- First spur gear in each cheek of a robot's wrist; the same part serves both sides.
- z = 0 is the outer face of the shaft's bearing; z runs outward.
- Shaft 20 mm, key 6 wide and 18 long centred at z = 11, standing 2.5 mm proud. A shim and circlip hold the gear at z = 22.
- The bearing's inner ring is about 27 mm over its rim; only that ring turns with the gear.
- Meshes with an idler of module 2, 20° pressure angle, toothed from z = 8.5 to 22: 26 teeth at 56 mm on one side, 36 teeth at 66 mm on the other.
- Four M5 screw heads, 5 mm high, stand on a 75 mm circle round the shaft at z = 0.
- 23 N m at peak, 3,000 rpm, greased.
- 3,000 gears a year.

Both centre distances give the same answer: 56 − 26 = 30 and 66 − 36 = 30 teeth at module 2. So one gear fits both cheeks.

The teeth run from z = 8 to 22, which covers the idler's and keeps 3 mm above the level of the screw heads, whose edges come within 1.3 mm of the tips. A 34 mm hub fills the space below the teeth and lets the key bear along its length. The first 1.5 mm are reduced to 28 mm and the edge is broken to 26.8, so the gear presses only on the bearing's inner ring.

The peak tooth force is 23 / 0.030 = 770 N. The key carries 2,300 N on about 12 × 2.5 mm, or 77 MPa.

I turn the blank from 16MnCr5 bar, hob it, and broach the keyway 2.8 mm deep right through. After case-hardening the bore is ground, and then the flanks true to it, to ISO 1328 grade 6: hardening distorts the teeth, and at 3,000 rpm they run at 9.4 m/s.

Before hardening, I mill the 28 mm collar away over the keyway, 8 mm wide and 1.5 mm deep. The keyway's corners lie 13.15 mm from the axis, so a whole collar would have a wall of 0.85 mm over them, and only 0.25 mm at the broken edge; hardened right through, it could crack and drop chips into the bearing. The 34 mm hub behind it has over 3 mm there. The key starts at z = 2 and loses no bearing length.

The model, in build123d:

```python
"""Cross gear."""

import math
from typing import NamedTuple
from build123d import *

LEAD_IN = 0.6
SEAL_CONE = 2.3, 5  # leads a shaft into a lip seal, DIN 3760: height and length
LEAST_BORE = 14  # smaller holes are only drilled
HERE = Location()


def up(height):
    return Pos(0, 0, height)


def polar(radius, angle):
    return radius * math.cos(math.radians(angle)), radius * math.sin(math.radians(angle))


def outline(corners):
    """A closed outline through corners (u, v) or (u, v, radius)."""
    ends = []
    for k, corner in enumerate(corners):
        before, here, after = (Vector(*corners[(k + i) % len(corners)][:2]) for i in (-1, 0, 1))
        if len(corner) < 3 or not corner[2]:
            ends.append([here])
            continue
        a, b = (before - here).normalized(), (after - here).normalized()
        half = math.acos(a.dot(b)) / 2
        reach = corner[2] / math.tan(half)
        ends.append([here + a * reach, here + (a + b).normalized() * (corner[2] / math.sin(half) - corner[2]), here + b * reach])
    return joined(ends)


def joined(ends):
    edges = []
    for here, after in zip(ends, ends[1:] + ends[:1]):
        if len(here) == 3:
            edges.append(Edge.make_three_point_arc(*here))
        if (after[0] - here[-1]).length > 1e-6:
            edges.append(Edge.make_line(here[-1], after[0]))
    return Wire(edges)


def oblong(u0, u1, v0, v1, radius=0):
    return outline([(u0, v0, radius), (u1, v0, radius), (u1, v1, radius), (u0, v1, radius)])


def slab(wire, z0, z1, at=HERE):
    return at * Solid.extrude(up(z0) * Face(wire), (0, 0, z1 - z0))


class Flat(NamedTuple):
    """An oblong face about each place, cleared to a height above it."""
    name: str
    places: list
    length: float
    width: float
    height: float
    corner: float = 0

    def shape(self):
        return slab(oblong(-self.length / 2, self.length / 2, -self.width / 2, self.width / 2, self.corner), 0, self.height)


def cut(features):
    """Takes machined features out of the part that is being built."""
    flats = [feature for feature in features if isinstance(feature, Flat)]
    for batch in (*([flat] for flat in flats), [feature for feature in features if feature not in flats]):
        add([place * feature.shape() for feature in batch for place in feature.places], mode=Mode.SUBTRACT)


class Turned(NamedTuple):
    """A turned piece along z from its start: steps (diameter, end) of the outside and of the bore. Grooves are (diameter, start, end)."""
    start: float
    outside: list
    inside: list = []
    grooves: list = []
    bore_grooves: list = []
    head: list = []  # corners (radius, z) ahead of the first step
    cones: list = []  # the edges (diameter, z) that go through a lip seal

    def contour(self, way):
        """Corners (radius, z) along the outside (way 1) or the bore (way -1), with each edge that stands out broken."""
        steps = self.outside if way > 0 else self.inside or [(0, self.outside[-1][1])]
        points = list(self.head) if way > 0 else []
        begin = points[-1][1] if points else self.start
        for k, (d, end) in enumerate(steps):
            for z, turn, other in ((begin, 1, k - 1), (end, -1, k + 1)):
                rise = way * (d - steps[other][0]) / 2 if 0 <= other < len(steps) else -1 if other < 0 and points else 9
                edge = min(LEAD_IN, rise / 3) if (way > 0 or d >= LEAST_BORE) and rise > 0 and (not 0 <= other < len(steps) or steps[other][0]) else 0
                high, long = SEAL_CONE if (d, z) in self.cones else (edge, edge)
                points += [(d / 2 - way * high, z), (d / 2, z + turn * long)][::turn] if edge else [(d / 2, z)]
            begin = end
        return points

    def under(self, teeth):
        """What is left of a spur gear's blank below its teeth."""
        return self._replace(outside=[(teeth.root_d - 0.5 if d == teeth.tip_d else d, end) for d, end in self.outside])

    def section(self):
        with BuildSketch(Plane.XZ) as half:
            add(Face(outline(self.contour(1) + self.contour(-1)[::-1])))
            for d, z0, z1 in self.grooves:
                add(Face(oblong(d / 2, d / 2 + 4, z0, z1)), mode=Mode.SUBTRACT)
            for d, z0, z1 in self.bore_grooves:
                add(Face(oblong(d / 2 - 4.5, d / 2, z0, z1)), mode=Mode.SUBTRACT)
        return half.sketch


PRESSURE_ANGLE = math.radians(20)
BACKLASH = 0.04  # in modules; half of it comes off a gear's teeth


class Teeth(NamedTuple):
    module: float
    count: float
    backlash: float = BACKLASH

    @property
    def pitch_r(self):
        return self.module * self.count / 2

    @property
    def tip_d(self):
        return self.module * (self.count + 2)

    @property
    def root_d(self):
        return self.module * (self.count - 2.5)

    def flank(self, over=0):
        """Points (radius, degrees from the tooth's middle) from the root to the tip, or so far over it."""
        base, root, tip = self.pitch_r * math.cos(PRESSURE_ANGLE), self.root_d / 2, self.tip_d / 2 + over
        low = max(base, root)
        radii = [root] * (root < base) + [low + share * (tip - low) for share in (0, 0.1, 0.3, 0.65, 1)]
        thick = (math.pi - self.backlash) / (2 * self.count) + math.tan(PRESSURE_ANGLE) - PRESSURE_ANGLE
        return [(r, math.degrees(thick - math.tan(a) + a)) for r in radii for a in [math.acos(min(1, base / r))]]

    def arcs(self, angle, side, over=0):
        """One flank of the tooth at that angle, as it is passed anticlockwise."""
        points = [Vector(*polar(r, angle + side * a)) for r, a in self.flank(over)]
        curve = [points[-5:-2], points[-3:]] if self.count < 40 else [[points[-5], points[-3], points[-1]]]
        pieces = [points[:1]] * (len(points) - 5) + curve
        return pieces if side < 0 else [piece[::-1] for piece in pieces[::-1]]

    def ring(self, z0, z1):
        """A spur gear's teeth on a thin rim; one of them lies on +x."""
        teeth = joined([piece for k in range(self.count) for side in (-1, 1) for piece in self.arcs(360 * k / self.count, side)])
        return Solid.extrude(up(z0) * Face(teeth, [Wire.make_circle(self.root_d / 2 - 1)]), (0, 0, z1 - z0))

    def gap(self):
        """The outline of the gap between two teeth, about +x."""
        first, second = self.arcs(-180 / self.count, 1, 0.2), self.arcs(180 / self.count, -1, 0.2)
        return joined([*first, *second, [second[-1][-1] + Vector(self.module, 0)], [first[0][0] + Vector(self.module, 0)]])


TRANSFER_LENGTH, TRANSFER_FACE = 22, 14  # hub and teeth of the gears in the cheeks
CROSS_SHAFT_D = 20


class Key(NamedTuple):
    """A square parallel key, DIN 6885 A, and how deep its keyways are in the shaft and in the hub."""
    width: float
    hub: float
    length: float
    sunk: float


SHAFT_KEY, CROSS_KEY = Key(5, 2.3, 16, 3), Key(6, 2.8, 18, 3.5)  # this gear takes the second


def key_for(d):
    return CROSS_KEY if d == CROSS_SHAFT_D else SHAFT_KEY


def hub_keyway(bore, z0, z1, key=None):
    key = key or key_for(bore)
    return slab(oblong(0, bore / 2 + key[1], -key[0] / 2, key[0] / 2), z0, z1)


SHIM = (CROSS_SHAFT_D, 28, 0.5)
COLLAR_GAP = 8, 1.5  # opens the collar over the keyway, where its wall would harden right through: width and depth
CROSS_TEETH = Teeth(2, 30)
TRANSFER_TEETH = (Teeth(2, 68), Teeth(2, 48))


class Gear(NamedTuple):
    """A gear along z: its blank, its teeth, where a spur gear's run from and to, and its keyway: bore, from, to, (width, depth)."""
    blank: Turned
    teeth: object
    face: tuple = ()
    keyway: tuple = ()
    work: list = []


def keyed(bore, start, end):
    return bore, start, end, key_for(bore)[:2]


def transfer_gear(teeth):
    face = TRANSFER_LENGTH - TRANSFER_FACE, TRANSFER_LENGTH
    return Gear(Turned(0, [(SHIM[1], 1.5), (34, face[0]), (teeth.tip_d, face[1])], [(CROSS_SHAFT_D, face[1])]), teeth, face, keyed(CROSS_SHAFT_D, 0, face[1]))


CROSS_GEAR, BEND_WHEEL, TRANSFER_GEAR = (transfer_gear(teeth) for teeth in (CROSS_TEETH, *TRANSFER_TEETH))
g = CROSS_GEAR

with BuildPart() as part:
    if g.face:
        revolve(g.blank.under(g.teeth).section(), Axis.Z)
        add(g.teeth.ring(*g.face))
    else:
        revolve(g.blank.section(), Axis.Z)
        add(g.teeth.gaps(), mode=Mode.SUBTRACT)
    if g.keyway:
        add(hub_keyway(*g.keyway), mode=Mode.SUBTRACT)
        add(slab(oblong(0, SHIM[1] / 2 + 1, -COLLAR_GAP[0] / 2, COLLAR_GAP[0] / 2), -1, COLLAR_GAP[1]), mode=Mode.SUBTRACT)
    if g.work:
        cut(g.work)

result = part.part
```
